A 0.8 mm copper plate has to be held 1.0 mm above the end of a battery cell and take 10 A from it, through a connector that sits in an 8.2 x 9.2 mm opening with 0.6 mm corners, centred on the cell's axis. The connector is fixed for good to the plate's back, where the copper round that axis is 11.5 mm wide and 15.9 mm long (the long way of the opening), and it must not seat when turned a quarter. Pack builders then weld it to the terminal, whose flat may be only 8 mm across, from the back with two 1.5 mm electrodes at 35 N, aimed at four points 1.5 mm each way from the axis, using machines that manage 0.2 mm strip at most; the pack is dry, and 1.6 million connectors are needed a year.

Nickel 200 strip, 0.15 mm thick, suits the small welder and can be laser welded to copper. A drawn cup reaches through the plate and conducts all round its wall: about 4.4 mm², or 2.3 A/mm².

The draw is 1.8 mm deep, which is the plate plus the stand-off. At the root the cup measures 7.6 x 8.6 mm, 0.3 mm a side less than the opening, which leaves room for a 0.25 mm radius under the flange; turned a quarter, its 8.6 mm meets 8.2 mm and stops. The flange, 10.6 x 14 mm, laps the copper by 2.4 mm at its two ends, which take the laser spots.

A cross slot 0.9 mm wide splits the floor into four lands, one for each electrode position. It lengthens the path through the nickel and so sends more of the pulse through the terminal.

A progressive die makes the cup from soft coil. For the draw, the wall has 5 degrees of draft and the shoulder an inside radius of 0.45 mm, three thicknesses. The slot is pierced afterwards.

CAD program (build123d, mm):

```python
"""Weld cup, drawn cell side up: Z is the cell's axis, and Z = 0 the back of the flange."""

from build123d import *

COPPER = 0.8
NICKEL = 0.15  # strip for the cup
CUP_X, CUP_Y, CUP_R = 7.6, 8.6, 1  # at the root; oblong, so that a cup turned crosswise can't enter its opening
DRAFT = 5  # of the wall, which frees it from punch and die
STAND_OFF = 1  # keeps the copper off the rim of the cell's can
SHOULDER_R = 0.45  # inside, between floor and wall
ROOT_R = 0.25  # between wall and flange
FLANGE_X, FLANGE_Y, FLANGE_R = 10.6, 14, 1.2
SLOT_X, SLOT_Y, SLOT_W, SLOT_R = 5.4, 6.3, 0.9, 0.5
DRAW_DEPTH = COPPER + STAND_OFF
CUP_H = DRAW_DEPTH + NICKEL

with BuildPart() as cup:
    # Flange: its two wide margins take the welds to the plate
    with BuildSketch():
        RectangleRounded(FLANGE_X, FLANGE_Y, FLANGE_R)
    extrude(amount=NICKEL)
    # Cup, open at the back for the welding electrodes
    with BuildSketch():
        RectangleRounded(CUP_X, CUP_Y, CUP_R)
    extrude(amount=CUP_H, taper=DRAFT)
    with BuildSketch():
        RectangleRounded(CUP_X - 2 * NICKEL, CUP_Y - 2 * NICKEL, CUP_R - NICKEL)
    extrude(amount=DRAW_DEPTH, taper=DRAFT, mode=Mode.SUBTRACT)
    # Drawn radii, at one thickness throughout
    back, seat, floor, cell_face = cup.faces().filter_by(Plane.XY).sort_by(Axis.Z)
    fillet(seat.inner_wires()[0].edges(), ROOT_R)
    fillet(back.inner_wires()[0].edges(), ROOT_R + NICKEL)
    fillet(floor.edges(), SHOULDER_R)
    fillet(cell_face.edges(), SHOULDER_R + NICKEL)
    # Cross slot: sends the welding current through the cell's terminal
    with BuildSketch(Plane.XY.offset(DRAW_DEPTH)) as cross:
        SlotOverall(SLOT_X, SLOT_W)
        SlotOverall(SLOT_Y, SLOT_W, rotation=90)
        fillet(cross.vertices().sort_by_distance((0, 0, 0))[:4], SLOT_R)
    extrude(amount=NICKEL, mode=Mode.SUBTRACT)

result = cup.part
```
